In a drinking-water tap, a spring-loaded stem closes downward on a seat. This soft part makes the seal at the seat and also keeps water away from the spring above. Heights are from the shank's axis.
- Seat: flat ring, 8.4 to 10 mm across, at −4 mm.
- Stem: a 6 mm knob from −2 to 0.5 mm, a 3.6 mm waist up to 2 mm, then a plate that widens from 11.5 mm to 15.2 mm at 3.4 mm.
- Chamber: 16.8 mm across at −6 mm, widening to 19 mm at 16 mm, where its top is a flat land out to 22.4 mm.
- A bonnet presses down on that land and leaves a 1.6 mm gap.
- The 11.5 mm spring stands inside, on the plate.
- Stem lift: 3.3 mm in use, 3.9 mm at its peak, for 15,000 draws.
- Spring force 16 N; water at up to 0.1 bar.
- 100,000 a year.

A sliding seal round the stem would rub at every draw. This part is a diaphragm instead: nose, folding wall and clamped rim in one piece of silicone, compression moulded. It is parted at the rim's top, and its socket strips off the core.

The nose is 11.5 mm across, and its flat face, 10.5 mm, just covers the seat ring. It reaches 0.3 mm below the seat's face, so it is pressed in when shut; 16 N on 23 mm² of ring is 0.7 MPa.

Its socket is 5.8 mm wide and snaps over the 6 mm knob. The wall is 0.7 to 0.8 mm thick, thinnest at the knee, and runs up some 13 mm from knee to rim, long and thin enough to fold as the stem lifts.

The knee, 16.8 mm across, lies close to the chamber and steadies the stem's lower end. The rim is 2 mm thick, and the bonnet squeezes it by 20%.

CAD program (OpenSCAD, mm):

```openscad
// Seat cup. Nose, folding wall and clamped rim in one.

$fn = 96;

CHAMBER_ROOT = 11.2;
BODY_TOP = 16;
BORE_R = 9.5;
SEAT_Z = -4;
CUP_RIM_T = 2;
CUP_WALL = 0.7;
NOSE_R = 5.75;
NOSE_SET = 0.3;
KNEE_R = 8.4;
KNOB_R = 3;
KNOB_Z = -2;
WAIST_R = 1.8;
WAIST_Z = 0.5;
PLATE_Z = 2;

nose = SEAT_Z - NOSE_SET;
rim = BODY_TOP + CUP_RIM_T;
rim_r = CHAMBER_ROOT - 0.2;
top_r = BORE_R - 0.3;

rotate_extrude()
    polygon([
        [0, nose],
        [NOSE_R - 0.5, nose],
        [NOSE_R, nose + 0.5],
        [NOSE_R, PLATE_Z - 1],
        [KNEE_R, PLATE_Z + 1],
        [top_r, BODY_TOP],
        [rim_r, BODY_TOP],
        [rim_r, rim],
        [top_r - CUP_WALL, rim],
        [KNEE_R - CUP_WALL, PLATE_Z + 1.4],
        [NOSE_R, PLATE_Z],
        [WAIST_R + 0.5, PLATE_Z],
        [WAIST_R, PLATE_Z - 0.5],
        [WAIST_R, WAIST_Z],
        [KNOB_R - 0.1, WAIST_Z],
        [KNOB_R - 0.1, KNOB_Z],
        [0, KNOB_Z],
    ]);
```
